- Housing for the bearing on a crank pin, hung under the moving plate of a shaker. Three per machine, 4,500 a year.
- Datum: pin axis and the plate's underside.
- Bearing: 35 mm outside, 11 mm wide, from 7 mm below the underside to 4 mm above. It goes in from below and is kept by a 1.5 mm bore circlip.
- Plate: 8 mm thick, with a 45 mm hole and three 6 mm holes on a 56 mm circle for M5 x 16 screws from above. The cup must be able to shift 0.5 mm each way before tightening.
- A 20 mm washer and an M6 screw are fitted to the pin from above.
- Screw heads on the crank come up to 13.2 mm below the underside.
- Per turn: 215 N sideways, turning with the crank; 497 N down and 343 N up from the plate.

The load turns with the crank, so it travels round the outer ring and would make a loose ring creep. The seat is therefore 34.97 mm, a press fit. Warmth eases it, as aluminium outgrows the steel ring by some 0.012 mm over 30 degrees, so the ring goes in with retaining compound as well.

The plate's load reverses every turn, so the ring is held both ways. A 3 mm lip above it takes the 497 N down, and the circlip below it takes the 343 N up. The lip's 31 mm opening touches only the outer ring and lets the 20 mm washer and its screw through.

A 43.96 mm spigot in the 45 mm hole gives the 0.5 mm of float. It is 7 mm long and stays below the plate's top. The plate rests on a flange 68 mm across and 8 mm thick, so the downward load doesn't hang on the screws. They find 8 mm of M5 thread in it and share the lift, 114 N each.

The cup ends 12 mm below the plate, 1.2 mm clear of the crank's screw heads. It is round throughout, so I turn it from aluminium bar, which also keeps the orbiting mass low.

The model, in FreeCAD:

```python
"""Bearing cup, drawn upside down: z = 0 is the spigot's upper end, 7 mm above the plate's underside, and z runs downward."""

import math

import FreeCAD as App
import Part
from FreeCAD import Vector

BEARING_D = 35
BEARING_W = 11
RING_SEAT = BEARING_D - 0.03
HOUSING_D, HOUSING_FLANGE, HOUSING_PCD, LIP, MOUTH = 44, 68, 56, 3, 5
CUP_SPIGOT = 7
CUP_T = 8


def ring(diameter, count):
    angles = [2 * math.pi * k / count for k in range(count)]
    return [Vector(diameter / 2 * math.cos(a), diameter / 2 * math.sin(a), 0) for a in angles]


HOUSING_SCREWS = ring(HOUSING_PCD, 3)


def rod(d, z0, z1):
    return Part.makeCylinder(d / 2, z1 - z0, Vector(0, 0, z0))


def holes(places, d, depth):
    return [rod(d, -depth, depth).translated(p) for p in places]


seat = BEARING_W
spigot = CUP_SPIGOT
flange_t = CUP_T
screw_hole = 5

top = LIP + seat + MOUTH
housing = rod(HOUSING_D - 0.04, 0, spigot)
housing = housing.makeChamfer(0.5, [e for e in housing.Edges if e.CenterOfMass.z < 0.01])
housing = housing.fuse(rod(HOUSING_FLANGE, spigot, spigot + flange_t))
housing = housing.fuse(rod(HOUSING_D, spigot + flange_t, top)).removeSplitter()
housing = housing.cut(rod(BEARING_D - 4, 0, top))
housing = housing.cut(rod(RING_SEAT, LIP, top))
housing = housing.makeChamfer(0.5, [e for e in housing.Edges if e.CenterOfMass.z > top - 0.01])
housing = housing.cut(rod(37, LIP + seat, LIP + seat + 1.7))  # groove for a DIN 472 circlip
for hole in holes(HOUSING_SCREWS, screw_hole, top):
    housing = housing.cut(hole)

result = housing.removeSplitter()
Part.show(result)
```
